Two upright walls carry the shafts of a small hand-crank drive on a therapy machine. Design the wall, ideally one part for both sides. The datum is the rear end of the steel floor plate, at its top face; each point is (forward, up) in mm.

- Walls stand with inner faces 72 mm apart on the floor, which is 291 mm long.
- Shaft axes: (49, 39) and (128, 39), on bearings 12 × 24 × 6. The bearings must line up across both walls.
- Outer side plates, one per side, are held by M4 screws at (87, 25) and (209, 43), reached from outside only.
- A sensor inside the left wall needs two M3 screws at (57.5, 15.6) and (67.5, 15.6), flush outside.
- A plastic cover lies against the outer faces. Its front slopes: forward plus up must stay below 295.
- Load: about 450 N on a bearing.
- 600 walls a year.

The load is small, so accuracy decides. I use 4 mm S235, laser-cut, because it welds to the floor. Welding moves it, though, so the laser leaves the bearing holes undersize, at 22 mm. Once both walls stand, each pair is bored in line, in one setting, to 24.02 mm. A reamer would only follow the holes as the weld left them. The boring bar lines them up as long as neither has moved by more than 1 mm.

At 450 N the pressure in a seat is 450 / (24 × 4), about 5 MPa. The wall rises 61 mm above the floor, which leaves 10 mm of metal over each bore.

The front edge slopes back, from 261 mm at the floor to 221 mm at the top. A square corner would reach 261 + 61 = 322 and foul the cover.

The side-plate holes are tapped M4, since no nut could be held inside. The sensor holes are countersunk on one face. The right wall has them too, unused, which lets a single part serve both sides.

The part in CadQuery (millimetres):

```python
"""Arm plate: the wall, with x forward and y up.

The origin lies 7 mm behind the floor plate's rear end and 3 mm below its top face.
z = 0 is the outer face of the left wall, and the inner face of the right one.
"""

import math
import cadquery as cq

CLEAR = {3: 3.4, 4: 4.5, 5: 5.5, 6: 6.6, 8: 9, 10: 11}
SINK = 2.24  # countersunk head, in diameters (ISO 10642)
EASY = 0.02  # a bearing's play in its seat, where it floats or is bonded (G7)
B6901 = (12, 15.8, 24, 6)
SENSOR_HOLES = 5
ARM_CRANK_AT = (56, 42)
ARM_COUNTER_AT = (135, 42)
ARM_PLATE_T = 4
FLOOR_T = 3
ARM_PLATE = [(24, FLOOR_T), (268, FLOOR_T), (228, 64, 20), (24, 64, 26)]
SIDE_SCREWS = [(94, 28), (216, 46)]
ARM_INDEX_R, ARM_INDEX_ANGLE = 27, -60


def polar(r, angle, about=(0, 0)):
    return about[0] + r * math.cos(math.radians(angle)), about[1] + r * math.sin(math.radians(angle))


def outline(corners, t):
    """A polygon plate; a third number rounds that corner."""
    body = cq.Workplane("XY").polyline([corner[:2] for corner in corners]).close().extrude(t)
    for corner in corners:
        if len(corner) == 3:
            x, y, r = corner
            body = body.edges(cq.selectors.NearestToPointSelector((x, y, t / 2))).fillet(r)
    return body


ARM_SENSOR_AT = polar(ARM_INDEX_R, ARM_INDEX_ANGLE, ARM_CRANK_AT)
ARM_SENSOR_SCREWS = [(k * SENSOR_HOLES, 0) for k in (-1, 1)]  # from ARM_SENSOR_AT

plate = (
    outline(ARM_PLATE, ARM_PLATE_T)
    .faces(">Z")
    .workplane(origin=(0, 0, 0))
    .pushPoints([(178, 33)])
    .hole(2 * 18)
    .pushPoints([ARM_CRANK_AT, ARM_COUNTER_AT])
    .hole(B6901[2] + EASY)
    .pushPoints(SIDE_SCREWS)
    .hole(4)
)

# the sensor's screws are sunk into the face at z = 0
sensor_plane = cq.Plane(origin=(*ARM_SENSOR_AT, 0), xDir=(1, 0, 0), normal=(0, 0, -1))
plate = (
    plate.copyWorkplane(cq.Workplane(sensor_plane))
    .pushPoints(ARM_SENSOR_SCREWS)
    .cskHole(CLEAR[3], SINK * 3, 90)
)

result = plate
```
